Each side wall of a 1:10 spacecraft exhibit shows six tie-down points, which should read as the small open sockets that clamp a folded solar wing for launch. One such point sits in a 5 mm reamed hole through a 3.04 mm wall; it may not stand proud of the inner face, and the folded wing passes 14.8 mm off the outer one. It carries no load except a cleaning cloth, must match the gold-coloured wall around it, and is needed 24 times a year.

Nothing pulls on this piece, so it only has to sit straight and look right. I turn it from brass bar, which cuts cleanly at this size and takes gold plating.

A 4.96 mm stem leaves 0.02 mm all round in the 5 mm hole for adhesive. It is 3 mm long and ends just short of the wall's inner face. A 9 mm flange covers the hole's edge and sets the depth. Above a 0.6 mm rim it tapers to 6 mm across at a height of 2 mm, which leaves 12.8 mm to the folded wing and no tall edge for a cloth to catch. A 2.5 mm bore runs right through and gives the look of an open socket. The stem is turned first, so that flange and stem are square to each other.

The part in OpenSCAD (millimetres):

```openscad
// Hold-down cone.

$fn = 96;

CUP_D = 9;
CUP_H = 2;
CUP_STEM = 5;
GLUE_PLAY = 0.02;

bore_r = 1.25;
stem_r = CUP_STEM / 2 - GLUE_PLAY;
stem_h = 3;
top_r = 3;
rim_h = 0.6;
edge = 0.3;
rim_edge = rim_h / 3;

// A half section (r, z), anticlockwise, with its square outer corners chamfered.
CUP = [
    [bore_r, -stem_h + edge],
    [bore_r + edge, -stem_h],
    [stem_r - edge, -stem_h],
    [stem_r, -stem_h + edge],
    [stem_r, 0],
    [CUP_D / 2 - rim_edge, 0],
    [CUP_D / 2, rim_edge],
    [CUP_D / 2, rim_h],
    [top_r, CUP_H],
    [bore_r + edge, CUP_H],
    [bore_r, CUP_H - edge]
];

rotate_extrude()
    polygon(CUP);
```
